Please close the open side of a piezo bender's clamp. The bender turns a tiny camera, and its root is already glued to a block on the inner side. Your part holds the outer side and ties it to the frame.

Taking the bender's outer face and the clamp's front edge as datum:
- the clamp runs 0.8 mm rearward, up to an end plate;
- the bender is 1.7 mm high there, centred between two flanges whose inner faces are 1.829 mm apart;
- adhesive lines are 0.0125 mm;
- there is 0.57 mm of room outward;
- a wire is soldered to the bender 0.6 mm ahead of the clamp, and that joint must stay free.

The bender's tip pushes with up to 0.067 N, 11.3 mm from the clamp. Its outer face is at up to 270 V, and the flanges contain metal foil. Ten a year.

The root moment is 0.067 x 11.3 = 0.76 N mm. Carried by the inner bond alone, over 0.8 x 1.7 mm, it would peel with 6 x 0.76 / (1.7 x 0.8²) = 4.2 MPa. A plate on the outer face shares that and passes it into both flanges.

It touches a face at 270 V and ends next to metal foil, so it must insulate. Phenolic laminate does, but the laser chars its edges, and char conducts. So cut it oversize, at 1 x 2 mm, and rub all four edges back to clean laminate, at the model's 0.8 x 1.804 mm, before the plate is bonded.

The height is 1.829 less two adhesive lines, or 1.804 mm, so both edges bond to the flanges. The length is the clamp's 0.8 mm, which leaves the solder joint ahead of it free. A thickness of 0.1 mm uses little of the room and weighs about 0.2 mg. A plain rectangle is enough: the bonded faces locate it.

The model, in CadQuery:

```python
"""Root plate, drawn flat.

x runs rearward, with the clamp's front edge at x = 6.8; y is the height from the bender's middle; z = 0 is the bender's outer face, and +z is outward.
"""

import cadquery as cq

skin, film, ply = 0.05, 0.023, 0.1  # foil, film and phenolic sheet
bond = 0.0125  # the adhesive between two layers of a laminate
faced = skin + bond + film
frame_h = 2.0
frame_rear = 7.6
web_h = frame_h - 2 * (faced + bond)
root_y = 6.8

thickness = ply

result = (
    cq.Workplane("XY")
    .center((root_y + frame_rear) / 2, 0)
    .rect(frame_rear - root_y, web_h)
    .extrude(thickness)
)
```
